A wafer robot's turning column is a tube that must be joined to the reducer below it. Datum: the reducer's output face, on the turn axis; angles run anticlockwise, seen from above, from one of the output's threads.

The output has a 40 mm recess, 2 deep, and twelve M4 threads on a 57 circle. Its input shaft, 35 mm outside, spins in the middle and stands 1 mm above the face. A cable liner of 26.9 mm hangs down through that shaft from a 49 mm flange, held by three M3 on a 42 circle.

The tube is 148 mm outside and 140 inside. Its lower end stands at 8 mm, and eight countersunk M4 screws pass through it at 19 mm, at 30 and 60 degrees in each quarter. Under the joint, at 63 degrees, hangs a stop dog, on three M6 set 17 mm apart in a row 55 mm out; it takes 5.3 kN at 70 mm radius. The arms add 90 N·m of tilt. A fan below draws air down out of the column. 120 a year.

Nearly every surface here is round and must run true to one axis, so the part is turned from a sawn blank of 6061-T6. The screw holes follow on the mill and in a jig.

- Below, a 1.7 mm spigot centres it in the reducer's 2 mm recess and cannot touch bottom. Inside that, a 36.5 mm hollow reaches 2 mm above the output face and leaves 1 mm over the spinning shaft.
- Above, an 8 mm rim carries the tube's end and a 22 mm long spigot fills its bore. The spigot's wall is 6 mm, enough to thread for the radial M4 screws.
- The floor is 11 mm thick, because the stop dog's M6 screws hold in it.

When the stop is hit, 5.3 kN at 70 mm passes from the tube through the eight radial screws, about 660 N each. That is some 75 MPa of shear in an M4.

Three 12 mm holes let the air down. They lie in the three quarters that the dog leaves free.

CAD program (FreeCAD, mm):

```python
"""Column foot."""

import math
import FreeCAD as App
import Part
from FreeCAD import Vector

UP = Vector(0, 0, 1)
PITCH = {2.5: 0.45, 3: 0.5, 4: 0.7, 5: 0.8, 6: 1, 8: 1.25}
CLEAR = {2.5: 2.9, 3: 3.4, 4: 4.5, 5: 5.5, 6: 6.6, 8: 9}
SLIP = 0.04


def polar(radius, angle, centre=(0, 0)):
    return centre[0] + radius * math.cos(math.radians(angle)), centre[1] + radius * math.sin(math.radians(angle))


def swung(x, y, way):
    """A point so far along a heading, and so far to its left."""
    return polar(y, way + 90, polar(x, way))


def bolt_circle(d, count, start=0):
    return [polar(d / 2, start + 360 * k / count) for k in range(count)]


def on(z, points):
    """Places on a face that looks up."""
    return [(Vector(x, y, z), UP) for x, y in points]


def radial(d, z, angles):
    return [(Vector(*polar(d / 2, a), z), Vector(*polar(1, a), 0)) for a in angles]


COLUMN_D = 148
REDUCER_25 = dict(recess=40, out_circle=57)
REDUCER_BOLTS = 12
OUT_SPIGOT = 1.7
TURN_WAY = 243
COLUMN_BORE, COLLAR_BORE, SPIGOT = 140, 128, 22
FOOT_RIM = 8
FOOT_FLOOR = 11
LINER_D = 27
FOOT_SPIGOT = REDUCER_25["recess"] - SLIP
COLUMN_FOOT = [(LINER_D, 2, 0.5), (36.5, 2), (36.5, -OUT_SPIGOT), (FOOT_SPIGOT, -OUT_SPIGOT, 0.3), (FOOT_SPIGOT, 0), (COLUMN_D, 0, 0.5), (COLUMN_D, FOOT_RIM), (COLUMN_BORE - SLIP, FOOT_RIM),
               (COLUMN_BORE - SLIP, FOOT_RIM + SPIGOT, 1), (COLLAR_BORE, FOOT_RIM + SPIGOT, 0.5), (COLLAR_BORE, FOOT_FLOOR), (LINER_D, FOOT_FLOOR, 0.5)]
LINER_BOLTS = bolt_circle(42, 3, 15)
AIR_HOLE, AIR_HOLES = 12, [polar(52, TURN_WAY + a) for a in (-90, 0, 90)]  # the fan below draws the column's air through these
DOG_BOLTS = [(55, y) for y in (-17, 0, 17)]
FOOT_ANGLES = [a + 90 * k for k in range(4) for a in (30, 60)]
FOOT_HOLES = radial(COLUMN_BORE, FOOT_RIM + SPIGOT / 2, FOOT_ANGLES)


def chamfered(profile):
    """A turned profile of (diameter, z, chamfer) as points (radius, z)."""
    points, out = [(p[0] / 2, p[1]) for p in profile], []
    for k, (p, given) in enumerate(zip(points, profile)):
        if len(given) < 3:
            out.append(p)
            continue
        for q in (points[k - 1], points[(k + 1) % len(points)]):
            share = given[2] / math.dist(p, q)
            out.append((p[0] + (q[0] - p[0]) * share, p[1] + (q[1] - p[1]) * share))
    return out


def section(profile):
    points = [Vector(r, 0, z) for r, z in chamfered(profile)]
    return Part.Face(Part.makePolygon(points + points[:1]))


def drilled(shape, places, d, depth):
    return shape.cut([Part.makeCylinder(d / 2, depth, point, -normal) for point, normal in places])


def tapped(shape, places, size, depth):
    """Blind threads, drilled three pitches deeper."""
    shape = drilled(shape, places, size, depth)
    return drilled(shape, places, round(size - PITCH[size], 2), depth + 3 * PITCH[size])


foot = section(COLUMN_FOOT).revolve(Vector(0, 0, 0), UP, 360)
foot = drilled(foot, on(FOOT_FLOOR, bolt_circle(REDUCER_25["out_circle"], REDUCER_BOLTS)), CLEAR[4], FOOT_FLOOR)
foot = drilled(foot, on(FOOT_FLOOR, [swung(x, y, TURN_WAY + 180) for x, y in DOG_BOLTS]), 6, FOOT_FLOOR)
foot = drilled(foot, on(FOOT_FLOOR, AIR_HOLES), AIR_HOLE, FOOT_FLOOR)
foot = tapped(foot, on(FOOT_FLOOR, LINER_BOLTS), 3, 7)
foot = drilled(foot, FOOT_HOLES, 4, 7)

result = foot
Part.show(result)
```
